Job: guard the inner edges of two solar panels on a toy car against hands, without ever pressing on them.

Heights are from the top of the flat strip below; x runs from the clamp screw.

- At x = 0 it stands on a 6 mm high sleeve, 7 mm across, under an M4 screw and a 9 mm washer. A hand may lean there with 100 N.
- At x = 98 it lies on the strip below, under an M4 screw with a 9 mm washer.
- The panels' inner edges are at y = ±6. They are 3.5 mm high from x = 4.5 to 79, then 1.5 mm high up to 82.5.
- A screw head at x = 56 stands 4.1 mm high.
- Holes follow a 14 mm school pitch.
- It stays in full sun.

Make 3,000 a year.

The strip has to be 6 mm up at one screw and flat on its base at the other, with little room to come down after the panels end. A 16 x 3 mm ASA strip is bent warm to that line. It reaches 2 mm over each panel edge.

The underside stays level at 6 mm until x = 62.9, which leaves 2.5 mm over the panels and 1.9 mm over the screw head. It then curves down on a 60 mm radius. Where the panels' higher part ends, x = 79, it is still 3.8 mm high and clears them by 0.3 mm. A 17 mm radius brings it level again at x = 92.7, just before the washer begins at 93.5.

The tighter bend stretches the surface by 1.5 / 15.5, about 10 %, so it has to be formed warm.

The hand's 100 N goes straight into the sleeve. The two screw holes are 4.5 mm and the other eight 3 mm, each square to the surface.

CAD program (FreeCAD, mm):

```python
"""Upper strip. z = 0 is the underside of its low end."""

import FreeCAD as App
import Part
from FreeCAD import Vector
from math import acos, asin, cos, sin, sqrt

GRID = 14
STRIP_L, STRIP_W, STRIP_T = 10 * GRID, 16, 3
PERFORATION = 3
FREE_HOLE = 4.5
BOARD_T = 1.5
FRAME_X1 = 79
FRAME_T = 2
STRIP_X0 = -2.5 * GRID
STRIP_HOLES = [STRIP_X0 + GRID / 2 + k * GRID for k in range(10)]
END_SCREW_X = STRIP_HOLES[-1]
ARCH_R, FOOT_R = 60, 17  # on its underside
ARCH_H = 6
ARCH_CLEAR = 0.3  # over the frames' far edges
ARCH_ANGLE = acos(1 - ARCH_H / (ARCH_R + FOOT_R))
ARCH_X0 = FRAME_X1 - sqrt(ARCH_R**2 - (ARCH_R - ARCH_H + BOARD_T + FRAME_T + ARCH_CLEAR) ** 2)
ARCH_X1 = ARCH_X0 + (ARCH_R + FOOT_R) * sin(ARCH_ANGLE)
UPPER_HOLES = [(x, FREE_HOLE if x in (0, END_SCREW_X) else PERFORATION) for x in STRIP_HOLES]


def arch_at(x):
    """Height and downward slope of the upper strip's underside."""
    if x <= ARCH_X0:
        return ARCH_H, 0
    if x <= ARCH_X0 + ARCH_R * sin(ARCH_ANGLE):
        slope = asin((x - ARCH_X0) / ARCH_R)
        return ARCH_H - ARCH_R * (1 - cos(slope)), slope
    slope = asin(max(ARCH_X1 - x, 0) / FOOT_R)
    return FOOT_R * (1 - cos(slope)), slope


def point(x, z):
    """Point of the profile, on the strip's side at -y."""
    return Vector(x, -STRIP_W / 2, z)


def crown_point(r, angle):
    return point(ARCH_X0 + r * sin(angle), ARCH_H - ARCH_R + r * cos(angle))


def foot_point(r, angle):
    return point(ARCH_X1 - r * sin(angle), FOOT_R - r * cos(angle))


x1 = STRIP_X0 + STRIP_L
sides = []
for t in (0, STRIP_T):
    level_end = point(ARCH_X0, ARCH_H + t)
    crown_end = crown_point(ARCH_R + t, ARCH_ANGLE)
    foot_end = point(ARCH_X1, t)
    sides.append([
        Part.LineSegment(point(STRIP_X0, ARCH_H + t), level_end).toShape(),
        Part.Arc(level_end, crown_point(ARCH_R + t, ARCH_ANGLE / 2), crown_end).toShape(),
        Part.Arc(crown_end, foot_point(FOOT_R - t, ARCH_ANGLE / 2), foot_end).toShape(),
        Part.LineSegment(foot_end, point(x1, t)).toShape(),
    ])
underside, top = sides
high_end = Part.LineSegment(point(STRIP_X0, ARCH_H + STRIP_T), point(STRIP_X0, ARCH_H)).toShape()
low_end = Part.LineSegment(point(x1, 0), point(x1, STRIP_T)).toShape()
profile = Part.Face(Part.Wire(underside + [low_end] + top[::-1] + [high_end]))
strip = profile.extrude(Vector(0, STRIP_W, 0))

for x, d in UPPER_HOLES:
    z, slope = arch_at(x)
    axis = Vector(sin(slope), 0, cos(slope))
    start = Vector(x, 0, z) - axis * STRIP_T
    strip = strip.cut(Part.makeCylinder(d / 2, 3 * STRIP_T, start, axis))

result = strip
Part.show(result)
```
